The last of three tray nests on a sliding plate needs a wall on its right, close beside an air cylinder. The arm lowers trays into the nest from above.

Datum: the nest's middle and the plate's top.
- The tray is 295 x 380 mm with upright walls 19.5 mm high. The nest's right wall belongs at x = 149.
- A tray may arrive up to 8 mm too far right and must slide in by its own weight, 0.35 kg.
- The cylinder's barrel, 29 mm in diameter, has its axis at x = 174, 18 mm above the plate.
- Its square end caps come as near as x = 156. They leave y = -154 to 214 free between them.
- The plate is 6 mm thick and open from below.
- 12 a year.

Between the tray's line at 149 and the barrel at 159.5 there are 10.5 mm, so the wall can be 10 mm thick. I saw it from bevelled aluminium strip, 25 mm high. At 330 mm it ends clear of both caps.

The lower 11 mm of its face are upright and locate the tray. Above that, the face leans back by 30° from the vertical and moves 8 mm to the right. With the tray's 1.5 mm of play, that reaches a tray up to 9.5 mm aside, and the slope is steep enough for a light plastic tray to slide. The cylinder allows less: the tray's end passes the cap at y = -154, whose side is at x = 156, so a tray more than 8.5 mm aside meets that cap first. The 8 mm asked for still pass, with 0.5 mm to spare. A flat of 2 mm remains on top.

The cylinder blocks a screwdriver from the side, and the slope leaves no seat for a screw head on top, so two M4 screws come up through the plate, 210 mm apart. Their threads are 11 mm deep and end below the slope.

The part in build123d (millimetres):

```python
"""Side stop. x = 0 is the middle of its thickness, 154 right of the nest's middle; the nest's middle is at y = -592, and the plate's top at z = 0."""

import math
from build123d import *

PITCH = {2: 0.4, 3: 0.5, 4: 0.7, 5: 0.8, 6: 1.0, 8: 1.25, 10: 1.5, 16: 2.0}
DIVIDER = (42, 16, 3)
STRIP_SCREWS, STRIP_H, NEST_LEAD = (-680, -470), 22, 30  # the slopes that lead a tray in lean so many degrees
SIDE_STOP, SIDE_STOP_Y = 10, (-740, -410)  # the third nest's right wall, beside the cylinder: its thickness, and its ends in y
CUT = Mode.SUBTRACT
OVER = Rot(180, 0, 0)


def across(y):
    """The plane at y, in which an outline is given as x, z."""
    return Plane.XZ.offset(-y)


def turned(profile):
    """The solid of a profile of (radius, z) about z."""
    return Solid.revolve(Face(Wire.make_polygon([(r, 0, z) for r, z in profile])), 360, Axis.Z)


def repeat(solid, places, mode=Mode.ADD):
    with Locations(*places):
        add(solid, mode=mode)


def tap(places, m, depth, through=False, point=140):
    """Tapped holes; a blind one has its core hole four pitches deeper."""
    core, end = (m - PITCH[m]) / 2, depth + 4 * PITCH[m]
    tip = [(0, -depth)] if through else [(0, -end - core / math.tan(math.radians(point / 2))), (core, -end), (core, -depth)]
    repeat(turned([*tip, (m / 2, -depth), (m / 2, 0), (0, 0)]), places, CUT)


NEST_SLOPE = math.tan(math.radians(NEST_LEAD))


def side_stop_section():
    x, height = SIDE_STOP / 2, DIVIDER[2] + STRIP_H
    return [(-x, 0), (x, 0), (x, height), (x - 2, height), (-x, height - (SIDE_STOP - 2) / NEST_SLOPE)]


front, rear = SIDE_STOP_Y
with BuildPart() as stop:
    with BuildSketch(across(rear)):
        Polygon(*side_stop_section(), align=None)
    extrude(amount=rear - front)
    tap([Pos(0, y, 0) * OVER for y in STRIP_SCREWS], 4, 11)

result = stop.part
```
